- Outer ring of an outrunner motor's spinning bell. It holds 14 magnets and closes their magnetic circuit.
- Datum: the ring's lower end. A fixed rim 27 mm across ends 0.5 mm below it.
- Magnets: 4.3 mm wide, 1.5 mm thick, 7 mm high, poles alternating, bonded inside at heights 2.5 to 9.5. Their outer faces lie on a radius of 12.78 mm.
- Aluminium cap: its spigot, 26.46 mm outside and 24.6 mm inside, enters from above down to height 8.5, with notches for the magnets' upper ends. Its shoulder rests at 11.5. The ring must grip it without slipping.
- Speed 24,000 rpm; each magnet weighs 0.34 g.
- Room: 30 mm in diameter. Low mass at this radius helps the motor change speed.
- Outdoor use. 6,000 needed a year.

The ring must be magnetic, so mild steel it is, turned from tube and blackened to slow rust. The question is where to put the metal.

Each magnet's flux splits and runs sideways through the ring to its two neighbours. Behind the magnets I therefore make the wall 1.2 mm thick, with a 25.6 mm bore that leaves 0.02 mm for glue. Elsewhere 0.8 mm is enough, which keeps the outside at 28 mm and saves weight at the rim. The thick band stops at height 8.4, just short of the spigot, and a 1 mm ramp leads into it from below.

The upper bore is 26.4 mm, 0.06 mm less than the spigot. Shared between the steel wall and the aluminium one, that stretches the ring to about 130 MPa. At full speed a magnet pushes outward with 0.00034 × 2513² × 0.012 = 26 N. All 14 together with the ring's own mass add about 14 MPa, so S235 has margin.

CAD program (CadQuery, mm):

```python
"""Flux ring. Heights here count from the motor's foot, so the ring's lower end, the brief's datum, is at z = 11."""

import cadquery as cq

BELL_D, RING_BORE, RING_Z, RING_H = 28, 26.4, 11, 11.5
BACK_IRON_BORE, BACK_IRON_RAMP = 25.6, 1  # the ring is thicker behind the magnets, where it carries their flux
MAGNET_H = 7
NOTCH_H = 1
CAP_Z = RING_Z + RING_H
SPIGOT_H = 2
MAGNET_Z, BACK_IRON_TOP = CAP_Z - SPIGOT_H - MAGNET_H, CAP_Z - SPIGOT_H - NOTCH_H - 0.1

seat, back = RING_BORE / 2, BACK_IRON_BORE / 2
ring = (
    cq.Workplane("XZ")
    .polyline([
        (seat, RING_Z), (BELL_D / 2, RING_Z), (BELL_D / 2, CAP_Z), (seat, CAP_Z), (seat, BACK_IRON_TOP), (back, BACK_IRON_TOP),
        (back, MAGNET_Z), (seat, MAGNET_Z - BACK_IRON_RAMP)])
    .close()
    .revolve(360, (0, 0, 0), (0, 1, 0))
)

result = ring
```
